The toy robot's cam may jam while its motor runs. This gear must then let go before teeth break, and take up the drive again by itself. In normal running it passes up to 18 mN m; it should slip near 55 mN m. A stalled motor could give 110.

Datum: its shaft's axis, z forward from the gearbox's seam. It is driven by a nylon pinion of 29 teeth, module 0.5, profile shift +0.3, 14.5 mm away, from z = -12.6 to -9.9. The shaft is 3 mm across here. Fixed on it is a nylon disc with its face at z = -9.3 and six sloping dogs, 0.6 high, between radii 3.6 and 5.6. A coil spring 4.2 mm across pushes the gear toward the disc with 8.2 N, from a seat at z = -16.2; each further millimetre of travel adds 4.1 N.

A larger gear passes behind, its face at z = -12.6. About 50 rpm, greased; 200,000 a year.

The gear has to be a wheel and half a clutch at once. Moulded in acetal, it runs well against the nylon pinion and disc, and the dogs come with the teeth.

At 14.5 mm and module 0.5 the wheel needs 29 teeth, with a shift of -0.3 to match the pinion. It is 2 mm thick, from z = -11.9 to -9.9, and free on the shaft with a 3.1 mm bore.

Six dogs stand on its front face, 0.6 mm high with flanks at 30° from the face. The slope sets the slip: 8.2 N x 4.6 mm mean radius x 0.88, for 30° with a friction of 0.2, gives 33 mN m from the spring's first force alone. The spring reaches 10.7 N before the dogs part, which makes it 43.3. The tooth load, torque / 6.8 mm, also holds the sliding wheel back twice, in the mesh and on the shaft: 43.3 / (1 - 4.05 x 2 x 0.2 / 6.8) = 57 mN m, three times the running load and half the stall. With 45° flanks the factor is 1.5, and the same sum gives 125 mN m: over the stall of 110, so the clutch might not let go.

The disc's designer is asked for the same dogs: 0.6 mm high, flanks at 30° from the face, and each 30° of the circle wide at half its height, less 0.04 mm for play. Between dogs of 45° the wheel's would not seat.

To slip, the wheel backs off 0.6 mm against the spring. The gear behind leaves 0.7 mm, which is why the wheel is no thicker. The pinion is 2.7 mm long, so the teeth stay fully in mesh while it moves. Friction governs the slip point, so it needs a test with grease.

The model, in CadQuery:

```python
"""Clutch wheel. Free on its shaft: the spring presses its dogs into those of the clutch disc."""

import math
import cadquery as cq

LEAD = 0.3
MODULE = 0.5
SHIFT = 0.3
BACKLASH = 0.05
CLUTCH_WHEEL = 29
CLUTCH_Z = (-11.9, -9.9)
DOGS = 6
DOG_H = 0.6
DOG_SLOPE = 30  # of the flanks, from the face; the clutch disc needs the same
DOG_R = (3.6, 5.6)
WHEEL_SEAT_D = 3


def polar(radius, angle):
    return (radius * math.cos(math.radians(angle)), radius * math.sin(math.radians(angle)))


def spur(count, shift, z0, z1):
    """Involute teeth at 20 degrees; the first stands on +x."""
    angle = math.radians(20)
    pitch = MODULE * count / 2
    base, root, tip = pitch * math.cos(angle), pitch - MODULE * (1.25 - shift), pitch + MODULE * (1 + shift)

    def involute(a):
        return math.tan(a) - a

    def half(r):
        return math.degrees(
            (math.pi / 2 + 2 * shift * math.tan(angle) - BACKLASH / MODULE) / count
            + involute(angle)
            - involute(math.acos(min(base / r, 1)))
        )

    radii = (base, (base + tip) / 2, tip)
    outline = cq.Workplane("XY", origin=(0, 0, z0))
    for k in range(count):
        way = 360 / count * k
        rise, fall = ([polar(r, way + s * half(r)) for r in radii] for s in (-1, 1))
        foot = polar(root, way - half(root))
        outline = outline.lineTo(*foot) if k else outline.moveTo(*foot)
        outline = (
            outline.lineTo(*rise[0])
            .threePointArc(rise[1], rise[2])
            .lineTo(*fall[2])
            .threePointArc(fall[1], fall[0])
            .lineTo(*polar(root, way + half(root)))
        )
    return outline.close().extrude(z1 - z0)


def dog(root, tip):
    """A sloping tooth of the slip clutch."""
    run = DOG_H / math.tan(math.radians(DOG_SLOPE)) / math.cos(math.pi / 2 / DOGS)  # of a flank, measured square to the dog's middle
    inner, outer = (
        [(-low / 2, root), (low / 2, root), (high / 2, tip), (-high / 2, tip)]
        for low, high in (
            (2 * r * math.tan(math.pi / 2 / DOGS) + run - 0.04, 2 * r * math.tan(math.pi / 2 / DOGS) - run - 0.04)
            for r in DOG_R
        )
    )
    return (
        cq.Workplane("YZ", origin=(DOG_R[0], 0, 0))
        .polyline(inner).close()
        .workplane(offset=DOG_R[1] - DOG_R[0])
        .polyline(outer).close()
        .loft(ruled=True)
    )


bore_d = WHEEL_SEAT_D + 0.1
wheel = (
    spur(CLUTCH_WHEEL, -SHIFT, *CLUTCH_Z)
    .faces(">Z").workplane(origin=(0, 0, CLUTCH_Z[1]))
    .cskHole(bore_d, bore_d + 2 * LEAD, 90)
)

tooth = dog(CLUTCH_Z[1], CLUTCH_Z[1] + DOG_H)
for k in range(DOGS):
    wheel = wheel.union(tooth.rotate((0, 0, 0), (0, 0, 1), 360 / DOGS * k))

result = wheel
```
